Behind the five keys of a motor drive's front panel, one part must return the keys, close their contacts and keep hosed water off the circuit board. From the board's face and the middle of the key group, the keys stand at x -7 and 7, y -6.5, and at x -14, 0 and 14, y 6.5, with flat backs 4.5 mm above the board and 0.8 mm of travel; under each, a carbon pill 3 mm across and 0.5 mm thick has to bridge a printed contact. The panel presses down with a closed rib, 48 x 32 mm outside and 1.2 mm wide, whose tip stops 0.9 mm above the board, and has two 4.4 mm bosses at x -30 and 30, y -10; yearly need, 2,000.

Return spring, switch and seal are one silicone moulding, because soft rubber can do all three and leaves no joint for water. The sheet is 1.2 mm thick, so the rib squeezes it by 0.3 mm, a quarter. At 50 x 34 mm it reaches 1 mm past the rib on every side. Two ears with 4.5 mm holes hang it on the bosses while the board is fitted.

Each key rests on a 6 mm plunger carried by a conical web about 0.6 mm thick, which folds under the finger. The plunger's top stands 4.8 mm above the board when free, in a space of 4.5 mm, so it always holds its key forward. That lowers the pill from 0.8 to 0.5 mm above the board: contact closes after 0.5 mm, and the last 0.3 mm of travel presses it firmly. The pill stands 0.2 mm out of the rubber, so that it touches first.

A flat underside would shut in the air under each dome. Pressing a key to its contact would squeeze that air from about 82 to 61 mm³, which adds some 1.4 N to the finger's force; if air crept out under the sheet instead, suction would hold the key back from returning. So channels 2 mm wide and 0.3 mm deep run along the underside, one under each row of keys and one between the rows, and join all five domes: the shared air adds only about 0.2 N. They stay 7 mm inside the rib, so the seal stays whole.

The mat is compression moulded on to the five pills, which lie in pockets of the mould.

The model, in CadQuery:

```python
"""Key mat."""

import cadquery as cq


def pair(offset, middle=0):
    return (middle - offset, middle + offset)


BEZEL_FACE = 313
BEZEL_WALL = 2
KEY_PITCH = (14, 13)
KEYS_Z = 543.5
KEY_FLANGE = 1
KEY_TRAVEL = 0.8
KEY_ROWS = pair(KEY_PITCH[1] / 2, KEYS_Z)
KEYS = {"start": (-KEY_PITCH[0], KEY_ROWS[1]), "menu": (0, KEY_ROWS[1]), "up": (KEY_PITCH[0], KEY_ROWS[1]),
        "stop": (-KEY_PITCH[0] / 2, KEY_ROWS[0]), "down": (KEY_PITCH[0] / 2, KEY_ROWS[0])}
KEY_FOOT = BEZEL_FACE - BEZEL_WALL - KEY_FLANGE
KEYPAD_BOARD_FACE, MAT, MAT_SQUEEZE = 305.5, (50, 34, 1.2), 0.3
PILL, PILL_PROUD = (3, 0.5), 0.2  # across, thick
CHANNEL = (2, 0.3)  # wide, deep
KEYPAD_BOARD_SCREWS = [(x, KEYS_Z - 10) for x in pair(30)]

# Five domes, each moulded on to a carbon pill, return the keys
# Fitting presses each in by 0.3, so that its pill closes the board's contact 0.3 before the key's travel ends
top, base, tip = KEY_FOOT - KEYPAD_BOARD_FACE + MAT_SQUEEZE, MAT[2], KEY_TRAVEL + PILL_PROUD
pocket = KEY_TRAVEL + PILL[1]
dome = (
    cq.Workplane("XZ")
    .polyline([(0, pocket), (PILL[0] / 2, pocket), (PILL[0] / 2, tip), (2, tip), (2.2, 2.4), (2.8, 2.4),
               (4.4, 0.8), (4.4, 0), (5.5, 0), (5.5, base), (4.8, base), (3, 3), (3, top), (0, top)])
    .close()
    .revolve(360, (0, 0), (0, 1))
)

front = cq.Workplane("XY", origin=(0, -KEYS_Z, 0))
# two ears hang on the bezel's bosses
ears = (
    front.moveTo(0, KEYPAD_BOARD_SCREWS[1][1])
    .rect(2 * (KEYPAD_BOARD_SCREWS[1][0] + 5), 10)
    .extrude(base)
    .edges("|Z").fillet(2)
)
domes = front.pushPoints(list(KEYS.values())).eachpoint(lambda loc: dome.val().moved(loc))
# Channels in the underside let the domes share their air; they stay inside the bezel's sealing rib
channels = (
    front.moveTo(0, KEY_ROWS[1])
    .rect(2 * KEY_PITCH[0], CHANNEL[0])
    .extrude(CHANNEL[1])
    .moveTo(0, KEYS_Z)
    .rect(CHANNEL[0], KEY_PITCH[1])
    .extrude(CHANNEL[1])
    .moveTo(0, KEY_ROWS[0])
    .rect(KEY_PITCH[0], CHANNEL[0])
    .extrude(CHANNEL[1])
)
mat = (
    front.moveTo(0, KEYS_Z)
    .rect(MAT[0], MAT[1])
    .extrude(base)
    .edges("|Z").fillet(2)
    .union(ears)
    .pushPoints(KEYPAD_BOARD_SCREWS).circle(4.5 / 2).cutThruAll()
    .pushPoints(list(KEYS.values())).circle(10 / 2).cutThruAll()
    .union(domes)
    .cut(channels)
)

result = mat
```
